The front caster of a floor robot swivels on this pin. Heights count from the underside of the caster fork's crown.

The fork is acetal, with a 3.94 mm bore from 0 to 6.3 mm, and turns with the pin. Above it, the chassis has a 4.2 mm bore from 6.3 to 18.3 mm, in which the pin turns freely. The fork must not drop out when someone lifts the robot, yet it has to be replaceable from inside. There is 15 mm of free height above the chassis's bore. Below the crown, the roller leaves 2.7 mm.

The roller's axle is 8 mm behind the pin and 13.7 mm below the crown. At a door sill it takes 17 N upward and 17 N rearward. Floors are wet at times. We need 50,000 a year.

I head the pin from soft steel wire and zinc it against the wet. It is 4 mm across, knurled where the acetal fork grips it, and smooth in the chassis.

At the sill, the rearward push acts 20 mm below the chassis and the upward one 8 mm to the side: 17 × 20 + 17 × 8 = 476 N mm. Over a section modulus of 6.3 mm³ that is 76 MPa, well within what the steel bears.

A head 6.5 mm across and 1.5 mm thick sits under the crown, so the fork can't pull off even if its grip relaxes. It stays clear of the roller.

Above the chassis a rolled groove, 3.2 mm across, takes a snap-on clip, which comes off from inside. The groove begins 0.3 mm above the bore and is 0.05 mm wider than the 0.6 mm clip, which gives the swivel 0.35 mm of end play. The pin runs on for 2 mm beyond the groove, to back the clip, and ends in a chamfer that finds the bore.

The model, in FreeCAD:

```python
"""Caster stem. Heights count from the floor, with the underside of the fork's crown at 24.7. The knurl is drawn plain."""

import FreeCAD as App
import Part
from FreeCAD import Vector

CASTER_SOCKET = 43
CASTER_CROWN = 24.7


def turned(profile):
    """The profile (r, z) revolved about the Z axis."""
    points = [Vector(r, 0, z) for r, z in profile]
    face = Part.Face(Part.makePolygon(points + points[:1]))
    return face.revolve(Vector(0, 0, 0), Vector(0, 0, 1), 360)


STEM_D, STEM_HEAD, STEM_GROOVE = 4, (6.5, 1.5), (3.2, CASTER_SOCKET + 0.3, CASTER_SOCKET + 0.95)  # diameter, height; diameter, from, to
STEM_TOP = CASTER_SOCKET + 3


def stem_profile():
    (head, high), (d, z0, z1), r = STEM_HEAD, STEM_GROOVE, STEM_D / 2
    return [(0, CASTER_CROWN - high), (head / 2 - 0.3, CASTER_CROWN - high), (head / 2, CASTER_CROWN - high + 0.3), (head / 2, CASTER_CROWN), (r, CASTER_CROWN),
            (r, z0), (d / 2, z0), (d / 2, z1), (r, z1), (r, STEM_TOP - 0.4), (r - 0.4, STEM_TOP), (0, STEM_TOP)]


stem = turned(stem_profile())

result = stem
Part.show(result)
```
